A motor's stator stack slides over a carrier and must be held down on it against vibration, hot and cold. Take the carrier's front face as datum: it surrounds a 40 mm tube and has six M4 threads on a 49 mm circle. The stack's bare steel has a 56 mm bore and stands 0.14 to 0.46 mm above the datum, depending on tolerances; from 62 mm diameter outward it is coated with epoxy, which must not be pressed. The rotor turns 8 mm or more in front of the stack, and screw heads of 3.1 mm height must fit in that room too. The yearly need is 300.

The height of the stack varies by 0.32 mm, and a stiff ring would lose its grip if the stack settled by a few hundredths. A flat spring solves this: the six screws pull its middle down, and its rim dishes by whatever the stack stands proud.

Hard-rolled 301 stainless, 2 mm thick, has the spring for that and does not rust. At 300 a year I cut it by laser, which needs no tool, and tumble off the burrs.

The outside diameter of 59 mm laps the stack by 1.5 mm and stays 1.5 mm inside the epoxy. The 40.8 mm bore passes the tube with 0.4 mm all round. The holes are 4.5 mm on the 49 mm circle. Ring and screw heads together stand about 5 mm high, inside the 8 mm of room.

The part in FreeCAD (millimetres):

```python
"""Stator clamp ring."""

import FreeCAD as App
import Part
from FreeCAD import Vector

CLEARANCE = {3: 3.4, 4: 4.5, 5: 5.5}
CLAMP_RING_D = 59
CLAMP_RING_BORE = 40.8
CLAMP_RING_T = 2
STATOR_SCREWS = 6
STATOR_SCREW_CIRCLE = 49

ring = Part.makeCylinder(CLAMP_RING_D / 2, CLAMP_RING_T)
cutters = [Part.makeCylinder(CLAMP_RING_BORE / 2, CLAMP_RING_T)]
for i in range(STATOR_SCREWS):
    hole = Part.makeCylinder(CLEARANCE[4] / 2, CLAMP_RING_T, Vector(STATOR_SCREW_CIRCLE / 2, 0, 0))
    hole.rotate(Vector(0, 0, 0), Vector(0, 0, 1), i * 360 / STATOR_SCREWS)
    cutters.append(hole)
ring = ring.cut(cutters)

result = ring
Part.show(result)
```
